Please draw the cover for the hand opening in a drone's hub wall. The depot takes it off to unplug an arm, so it will be removed often.

Datum is the middle of the opening, x along the wall. The opening is 54 × 26 mm with 5 mm corners. Around it the wall has a recess 1.5 mm deep: a long hexagon with points at x = ±43.4, corners at x = ±27.1, y = ±16.8, and 4.3 mm radii. Two 2.9 mm tapping screws go into the wall at x = ±34.

Crews sometimes pass their own leads into the hub. For that the panel needs a way closed by a bought oval bung, 15 × 7 mm, made for 1.5 mm sheet. Its flange behind the sheet is 17 × 9 mm and must fit inside the opening. Light rain; no load but fingers. Four per aircraft, 800 a year.

Recess and bung both call for 1.5 mm, so the panel is 1.5 mm phenolic laminate and lies flush with the wall. It is routed flat and needs no tool of its own.

The outline follows the recess with 0.3 mm of play above and below, enough to drop in without a search. It laps the opening by 3.5 mm along the top and bottom, which keeps most rain out without a gasket. The two screw holes are 3.4 mm for 2.9 mm screws, so the panel can find its place in the recess before they bite.

The bung's oval stands upright at x = 21. There its rear flange ends at 25.5, which is 1.5 mm inside the end of the opening, and 7.8 mm of sheet remain between the oval and the nearer screw hole.

CAD program (build123d, mm):

```python
"""Access panel."""

import math
from build123d import *

M3_CLEAR = 3.4
PANEL_T, PANEL_TIP, PANEL_SHOULDER, PANEL_H = 1.5, 43, 27, 33
PANEL_SCREWS = [(-34, 0), (34, 0)]
PORT, PORT_AT = (15, 7), (21, 0)  # an oval way for the crew's leads, shut by a rubber bung


def outline(points, radius=0):
    """A polygon with round corners; a third number is that corner's own radius."""
    if sum(a[0] * b[1] - a[1] * b[0] for a, b in zip(points, points[1:] + points[:1])) < 0:
        points = points[::-1]
    corners, path = [Vector(p[0], p[1]) for p in points], []
    for k, (p, here) in enumerate(zip(points, corners)):
        r = p[2] if len(p) > 2 else radius
        back, ahead = ((corners[(k + step) % len(points)] - here).normalized() for step in (-1, 1))
        half = math.radians(back.get_angle(ahead)) / 2
        path.append([here + back * r / math.tan(half), here + (back + ahead).normalized() * (r / math.sin(half) - r), here + ahead * r / math.tan(half)] if r else [here])
    edges = []
    for corner, following in zip(path, path[1:] + path[:1]):
        if len(corner) > 1:
            edges.append(Edge.make_three_point_arc(*corner))
        if (following[0] - corner[-1]).length > 1e-6:
            edges.append(Edge.make_line(corner[-1], following[0]))
    return Face(Wire(edges))


def holes(points, d, depth, plane=Plane.XY):
    """Holes from a plane down into the piece."""
    with Locations(*[plane * Pos(*p) for p in points]):
        Cylinder(d / 2, depth, align=HANGING, mode=Mode.SUBTRACT)


def top(z):
    return Plane.XY.offset(z)


HANGING = (Align.CENTER, Align.CENTER, Align.MAX)


def panel_outline(more=0):
    tip, shoulder, half = PANEL_TIP + 1.4 * more, PANEL_SHOULDER + 0.4 * more, PANEL_H / 2 + more
    return outline([(tip, 0), (shoulder, half), (-shoulder, half), (-tip, 0), (-shoulder, -half), (shoulder, -half)], 4 + more)


with BuildPart() as panel:
    with BuildSketch():
        add(panel_outline())
        with Locations(PORT_AT):
            SlotOverall(*PORT, 90, mode=Mode.SUBTRACT)
    extrude(amount=PANEL_T)
    holes(PANEL_SCREWS, M3_CLEAR, PANEL_T, top(PANEL_T))

result = panel.part
```
